Mist has to rise from a chamber's hood, past a tank, to a mast. Heights are from the hood's flat roof. The roof has a 59 mm hole, with a glued-on PVC sleeve around it, 63.4 mm in bore and 10 mm high. At the top, a collar's socket of 63.4 mm bore starts at 261.3 mm and ends in a shoulder at 272.3 mm; an O-ring for a 63 mm shaft sits in it at 266.8 mm. Between them the tank has a passage of 68 mm, and a strap above it a hole of 65 mm. Both are lifted off over this part for service, and so is the collar. It carries 38 m³/h of air with disinfectant mist, and large drops must be able to run back down. 300 a year.

Both ends call for a straight 63 mm tube, which is a stock size of PVC pressure pipe. PVC stands the disinfectant and can be solvent-cemented into the sleeve. Sawing to length and chamfering one edge are all the forming it needs.

With a 2 mm wall the bore is 59 mm, the same as the hole in the roof, so no ledge stops the drops that run back. The air moves at 38 / 3600 / 0.00273 = 3.9 m/s.

The length is 270.8 mm. The end passes the middle of the O-ring by 4 mm and stops 1.5 mm short of the collar's shoulder, so heights that add up badly by up to 1.5 mm can't jam the collar. The upper outer edge has a 1 mm chamfer, because the collar comes down over it at every service and a sharp edge would cut the ring. The tank clears the pipe by 2.5 mm all round, the strap by 1 mm.

The model, in CadQuery:

```python
"""Riser."""

import cadquery as cq

WALL = 2.5  # the chamber's flange, not this pipe
PIPE_WALL = 2
RISER_D = 63
RISER_SOCKET = 11
RISER_GAP = 1.5
PIPE_CHAMFER = 1
DECK_Z = 219
DECK_T = 3
DECK_TOP = DECK_Z + DECK_T
PILLAR_L = 56
TOP_Z, TOP_T = DECK_TOP + PILLAR_L, 4
TOP_FACE = TOP_Z + TOP_T
PAD_GAP = 4
UPRIGHT_L = 113
FRAME_T = 4
FRAME_Z = TOP_FACE + UPRIGHT_L
TUB_TOP = FRAME_Z + FRAME_T + WALL
GASKET_GAP = 1.6
COVER_Z, COVER_T = TUB_TOP + GASKET_GAP, 8
COVER_TOP = COVER_Z + COVER_T
HOOD_H = 40
RISER_Z = COVER_TOP + GASKET_GAP + HOOD_H
CRADLE_T = 2
CRADLE_Z = FRAME_Z + FRAME_T + PILLAR_L
TANK = (322, 248, 251)
TANK_Z = CRADLE_Z + CRADLE_T
TANK_TOP = TANK_Z + TANK[2]
STRAP_T = 2
STRAP_Z = TANK_TOP + PAD_GAP
COLLAR_Z = STRAP_Z + STRAP_T
RISER_TOP = COLLAR_Z + RISER_SOCKET - RISER_GAP

d = RISER_D
length = RISER_TOP - RISER_Z

pipe = (
    cq.Workplane("XY")
    .circle(d / 2)
    .circle(d / 2 - PIPE_WALL)
    .extrude(length)
    .faces(">Z")
    .edges(cq.selectors.RadiusNthSelector(-1))
    .chamfer(PIPE_CHAMFER)
)

result = pipe
```
